Between a drone's floating camera plate and the fixed half of its pan motor, something must set the motor lower. Taking the plate's underside as datum, a second plate with a 58 mm opening ends 12 mm below it, and the motor's turning half, which starts 7.4 mm below the motor's seat, has to lie wholly beneath that. Four M3 screws on a 20 mm circle run from the plate into the 46 mm wide motor, an 11 mm cable grommet passes down the middle, the hanging load is 1.5 kg at up to 10 g, and 50 pieces are made a year.

The turning half starts 7.4 mm below the motor's seat and must be more than 12 mm down, so the spacer needs over 4.6 mm. I make it 6 mm long, which leaves 1.4 mm.

It is a ring turned from 6061. Its top 2 mm is a flange 44 mm across, which supports the thin plate over a wide circle. Below that it steps in to 36 mm, enough to surround the screws, and this saves weight. The 12 mm bore clears the grommet.

The four 3.4 mm screw holes go straight through and are drilled in a jig after turning. The screws clamp plate, spacer and motor in one stack, so the spacer needs no threads. It is anodised.

CAD program (build123d, mm):

```python
"""Pan spacer, upright as fitted: z = 0 on the motor's seat, the camera plate's underside at z = 6."""

import math
from collections import namedtuple
from build123d import *

LOW = (Align.CENTER, Align.CENTER, Align.MIN)
CUT = Mode.SUBTRACT
DOWN = (0, 0, -1)
PITCH = {2.2: 0.99, 2.5: 0.45, 2.9: 1.305, 3: 0.5, 4: 0.7, 5: 0.8, 8: 1.25, 12: 0.75}
CLEAR = {2.2: 2.5, 2.5: 2.9, 2.9: 3.3, 3: 3.4, 4: 4.5, 5: 5.5}
Drilled = namedtuple("Drilled", "at along d depth tap sink ream", defaults=(False, 0, False))


def sin(degrees):
    return math.sin(math.radians(degrees))


def cos(degrees):
    return math.cos(math.radians(degrees))


def turned(u, v, angle):
    return u * cos(angle) - v * sin(angle), u * sin(angle) + v * cos(angle)


def ring(radius, angles):
    return [turned(radius, 0, a) for a in angles]


def facing(at, way):
    return Location(Plane(at, z_dir=way))


GM_D = 46
GM_BORE = 11
GM_SCREWS = ring(10, (45, 135, 225, 315))
PAN_SPACER_H = 6


def drill(holes, run_out=3):
    """Plain, tapped and countersunk holes. A tapped one is drilled run_out pitches deeper, unless it goes "through"."""
    for hole in holes:
        with Locations(facing(hole.at, hole.along)):
            Cylinder(hole.d / 2, hole.depth, align=LOW, mode=CUT)
            if hole.tap is True and run_out:
                Cylinder((hole.d - PITCH[hole.d]) / 2, hole.depth + run_out * PITCH[hole.d], align=LOW, mode=CUT)
            if hole.sink:
                Cone(hole.sink / 2, hole.d / 2, (hole.sink - hole.d) / 2, align=LOW, mode=CUT)


def chamfered(section):
    """A half section as (radius, z) corners, with its chamfers cut."""
    points = [Vector(p[0] / 2, p[1]) for p in section]
    outline = []
    for k, (p, here) in enumerate(zip(section, points)):
        sides = (points[k - 1], points[(k + 1) % len(points)])
        outline += [here + (side - here).normalized() * p[2] for side in sides] if len(p) > 2 else [here]
    return [(p.X, p.Y) for p in outline]


def shape(points, plane=Plane.XY, radius=0):
    with BuildSketch(plane) as sketch:
        with BuildLine():
            Polyline(*points, close=True)
        make_face()
        if radius:
            fillet(sketch.vertices(), radius)
    return sketch.sketch


def spin(section):
    revolve(shape(chamfered(section), Plane.XZ), Axis.Z)


PAN_SPACER = [(GM_BORE + 1, 0), (GM_D - 10, 0, 0.5), (GM_D - 10, PAN_SPACER_H - 2), (GM_D - 2, PAN_SPACER_H - 2, 0.5), (GM_D - 2, PAN_SPACER_H, 0.5), (GM_BORE + 1, PAN_SPACER_H)]
PAN_SPACER_HOLES = [Drilled((*p, PAN_SPACER_H), DOWN, CLEAR[3], PAN_SPACER_H) for p in GM_SCREWS]

with BuildPart() as spacer:
    spin(PAN_SPACER)
    drill(PAN_SPACER_HOLES)

result = spacer.part
```
